A flat suction head has cups on both faces. Between its two plates lies a core that spreads the vacuum and closes round the carrying bar. Origin: centre of the core's lower face; angles from the direction away from the bar.

- Plates: 156 mm outside, 88 bore, on thin gaskets above and below. Each has two grooves on a 122 circle, from 30° to 150° and from 210° to 330°, which feed three cups apiece.
- Bar: 30 wide and 28 high, entering at 180° as far as the 88 bore. The plates clamp it too.
- Five M5 bolts pass on radius 51, at 0°, ±60° and ±120°.
- Four 6 mm hoses with M5 elbows, one to each groove, must not add to the head's height.
- It moves fast at the end of an arm, so mass counts.
- 3,000 a year.

The plates have to clamp bar and core together, so the core is 28 high as well. It is a ring, 136 outside and 88 inside, open at the bar with 0.2 mm of play on each side.

The load is mostly clamping over a wide face, which lets me use acetal. With about 210 cm³ the core weighs 0.30 kg, where aluminium would weigh 0.57. It is milled from plate, and needs no coating.

The hoses enter at the rim, at half height, so nothing stands above the plates. Each port is an M5 thread, 9 deep, on a small flat where the elbow can seal. A 3 mm hole from the upper or lower face meets it on the 122 circle.

The ports at 130° and -100° feed the upper plate, those at 100° and -130° the lower. Each falls within its own groove and clear of the bolts.

The model, in FreeCAD:

```python
"""Head core."""

import math
import FreeCAD as App
import Part
from FreeCAD import Vector

PITCH = {3: 0.5, 4: 0.7, 5: 0.8, 6: 1, 8: 1.25, 10: 1.5, 12: 1.75}
CLEAR = {3: 3.4, 4: 4.5, 5: 5.5, 6: 6.6, 8: 9, 10: 11, 12: 13.5, 16: 18}


def polar(r, angle):
    return r * math.cos(math.radians(angle)), r * math.sin(math.radians(angle))


def drilled(spots, d, z0, z1):
    return [Part.makeCylinder(d / 2, z1 - z0, Vector(x, y, z0)) for x, y in spots]


def tapped(face, inward, d, depth):
    core, end = d - PITCH[d], depth + 2 * PITCH[d]
    return [Part.makeCylinder(core / 2, end, face, inward), Part.makeCylinder(d / 2, depth, face, inward)]


HEAD_BORE = 88
CORE_D = 136
BAR_H = 28
BAR_W = 30
HEAD_BOLTS = [(-56, -8), (-56, 8), *(polar(51, angle) for angle in (-120, -60, 0, 60, 120))]  # the first two pass through the bar
CUP_CIRCLE = 122
UPPER_PORTS, LOWER_PORTS, PORT_FLAT = (130, -100), (100, -130), 1  # degrees round the core; the depth of each one's flat
CORE_PORTS = UPPER_PORTS + LOWER_PORTS

CORE_HOLES = [
    *drilled(HEAD_BOLTS[2:], CLEAR[5], 0, BAR_H),
    *drilled([polar(CUP_CIRCLE / 2, angle) for angle in UPPER_PORTS], 3, BAR_H / 2, BAR_H),
    *drilled([polar(CUP_CIRCLE / 2, angle) for angle in LOWER_PORTS], 3, 0, BAR_H / 2),
]
for angle in CORE_PORTS:
    face = Vector(*polar(CORE_D / 2 - PORT_FLAT, angle), BAR_H / 2)
    CORE_HOLES += tapped(face, Vector(*polar(-1, angle), 0), 5, 9)


def core_ring():
    """A ring that is open for the bar, with a flat at each port."""
    ring = Part.makeCylinder(CORE_D / 2, BAR_H).cut(Part.makeCylinder(HEAD_BORE / 2, BAR_H))
    width = BAR_W + 0.4
    ring = ring.cut(Part.makeBox(CORE_D, width, BAR_H, Vector(-CORE_D, -width / 2, 0)))
    corners = [e for e in ring.Edges
               if e.CenterOfMass.x < 0 and e.BoundBox.ZLength > BAR_H / 2 and isinstance(e.Curve, Part.Line)]
    ring = ring.makeFillet(1, corners)
    for angle in CORE_PORTS:
        flat = Part.makeBox(2 * PORT_FLAT, 30, BAR_H, Vector(CORE_D / 2 - PORT_FLAT, -15, 0))
        ring = ring.cut(flat.rotated(Vector(0, 0, 0), Vector(0, 0, 1), angle))
    return ring


core = core_ring()
for hole in CORE_HOLES:
    core = core.cut(hole)

result = core.removeSplitter()
Part.show(result)
```
